- Function: join the rod end of an air cylinder to a forked aluminium foot on a swinging beam.
- All places count from the middle of the fork. Its lugs reach from 12.5 to 37.5 mm on both sides and are reamed to 16 mm.
- Between them sits the rod end's steel ball, 21 mm wide with a 16 mm bore.
- A 5 mm dowel stands 4 mm out of one lug's outer face, 12 mm from the pin's axis. The pin goes in from this side.
- The cylinder pushes with up to 4.7 kN (0.6 MPa x 7,854 mm²).
- Rod and fork turn against each other by about 3° in each cycle, 450 cycles an hour. The ball must take this movement; the pin must not turn in the soft lugs.
- It has to come out for service with simple tools.
- Dry room, 5 to 40 °C; 40 pieces a year.

If the pin turned with the ball, it would wear the aluminium bores. So it has a head with a notch, and the fork's dowel stands in that notch. The head is 26 mm across, so its rim reaches 1 mm past the dowel's middle. The notch is 5.05 mm wide and bites 4.5 mm into the rim, and its straight sides hold the dowel at its full width. The dowel has 0.025 mm of room on each side, and the pin as much in its bores. On a lever of 12 mm, that lets the pin turn by about 0.24° either way, and the ball must take the rest of each cycle's 3°. The wear of the lugs by this last rocking has to be tested. With a 20 mm head and a round 6 mm notch, the dowel would overlap the rim by only 0.5 mm and stop the pin after about 4° of turn, so the pin could rock by the whole 3°. The notch's floor stands 1 mm clear of the dowel, so only the notch's width has to be close. The head is 4 mm thick, level with the dowel's end.

The shank is 15.95 mm, a sliding fit in the 16 mm bores. Taking half the load, 2,356 N, on a lever of 19.75 mm from the lug's middle to the middle of the ball's half, bending is 117 MPa. The steel yields at about 240 MPa.

The head holds one side, so a single circlip on the other is enough, and removing it frees the pin. Its groove starts 75 mm from the head, right at the lug's outer face and outside the loaded length. It has a 15.2 mm root and is 1.1 mm wide.

The pin is turned from 303 bar, which needs no coating against rust. Only the notch is milled.

The part in CadQuery (millimetres):

```python
"""Fork pin."""

import cadquery as cq

RUN = 0.05  # play of a pin or rod in its bore
DOWEL_D = 5
FORK_PIN_END = (15.2, 1.1, 4)
PIN_CHAMFER = 0.5
FORK_WIDTH = 75
FORK_PIN_HEAD = 26
FORK_DOWEL = 12
ROD_END_PIN = 16

half, (root, slot, end) = FORK_WIDTH / 2, FORK_PIN_END
pin = (
    cq.Workplane("XY", origin=(0, 0, -half - end))
    .circle(FORK_PIN_HEAD / 2)
    .extrude(end)
    .faces(">Z")
    .workplane()
    .circle((ROD_END_PIN - RUN) / 2)
    .extrude(FORK_WIDTH)
    .faces(">Z")
    .workplane()
    .circle(root / 2)
    .extrude(slot)
    .faces(">Z")
    .workplane()
    .circle((ROD_END_PIN - RUN) / 2)
    .extrude(end - slot)
    .faces("<Z or >Z")
    .edges()
    .chamfer(PIN_CHAMFER)
)

# a dowel fits closely between this notch's straight sides and keeps the pin from turning
notch = (
    cq.Workplane("XY", origin=(FORK_DOWEL, 0, -half - end))
    .slot2D(DOWEL_D + 2, DOWEL_D + RUN)
    .extrude(end)
)

result = pin.cut(notch)
```
